- One of four pillars that carry a precision stage above its foot bars and set its place; cables pass between them.
- Datum: the foot bar's top, z up.
- Foot bar: 20 mm wide, with a 10 H7 seat 3.5 deep.
- Sheet floor: 2 mm thick, lying on the bar, with an 11 mm hole; it must be clamped here.
- Stage base: underside at z 17, with a seat 10 or 11 mm wide and 3.5 deep.
- An M5 screw runs from the base through to the bar.
- Load: about 350 N down at worst, or 105 N up.
- 240 a year, all of one height.

What matters here is equal height and a common axis, so I turn the riser from 6061-T6 bar and face the second shoulder to length from the first. The body is 15 mm long, from the floor's top at z 2 to the base at z 17, and 18 mm across, which stays within the 20 mm bar. On the floor it bears on the ring between 18 and 11 mm, 159 mm², so 350 N presses with only 2.2 MPa.

Both ends carry a 9.96 mm pilot. The upper is 3 mm long; the lower is 5, because it crosses the floor before entering the bar by 3. Each stops 0.5 mm short of its seat's bottom, so the shoulders carry the load. The pilots' ends have 0.5 mm chamfers to find their seats. A 5.5 mm bore lets the M5 screw clamp base, riser, floor and bar in one stack; it also takes the lift.

The model, in FreeCAD:

```python
"""Riser. It stands on the floor, at z = 0; its pilots enter the foot bar and the stage base."""

import FreeCAD as App
import Part
from FreeCAD import Vector

CLEAR = {2.5: 2.9, 3: 3.4, 4: 4.5, 5: 5.5, 6: 6.6}
LEAD_IN = 0.5
FOOT_H = 10
BAR = 20
BAR_TOP = FOOT_H + BAR
FLOOR_T = 2
FLOOR_TOP = BAR_TOP + FLOOR_T
PLATE_TOP = 137
STAGE_H = 90
BASE_Z = PLATE_TOP - STAGE_H
RISER_D = 18
RISER_H = BASE_Z - FLOOR_TOP
RISER_PILOT = 10
RISER_PILOT_H = 3
RISER_PLAY = 0.04


def hole(shape, place, d, depth, mouth=0):
    """A hole below the place, with a lead-in at its mouth."""
    shape = shape.cut(Part.makeCylinder(d / 2, depth, place - Vector(0, 0, depth)))
    if mouth:
        shape = shape.cut(Part.makeCone(d / 2, d / 2 + mouth, mouth, place - Vector(0, 0, mouth)))
    return shape


bottom = -FLOOR_T - RISER_PILOT_H
top = RISER_H + RISER_PILOT_H

riser = Part.makeCylinder(RISER_D / 2, RISER_H)
pilot = Part.makeCylinder((RISER_PILOT - RISER_PLAY) / 2, FLOOR_T + RISER_H + 2 * RISER_PILOT_H, Vector(0, 0, bottom))
riser = riser.fuse(pilot).removeSplitter()
ends = [e for e in riser.Edges if min(abs(e.CenterOfMass.z - z) for z in (bottom, top)) < 1e-4]
riser = riser.makeChamfer(LEAD_IN, ends)
riser = hole(riser, Vector(0, 0, top), CLEAR[5], FLOOR_T + RISER_H + 2 * RISER_PILOT_H)

result = riser
Part.show(result)
```
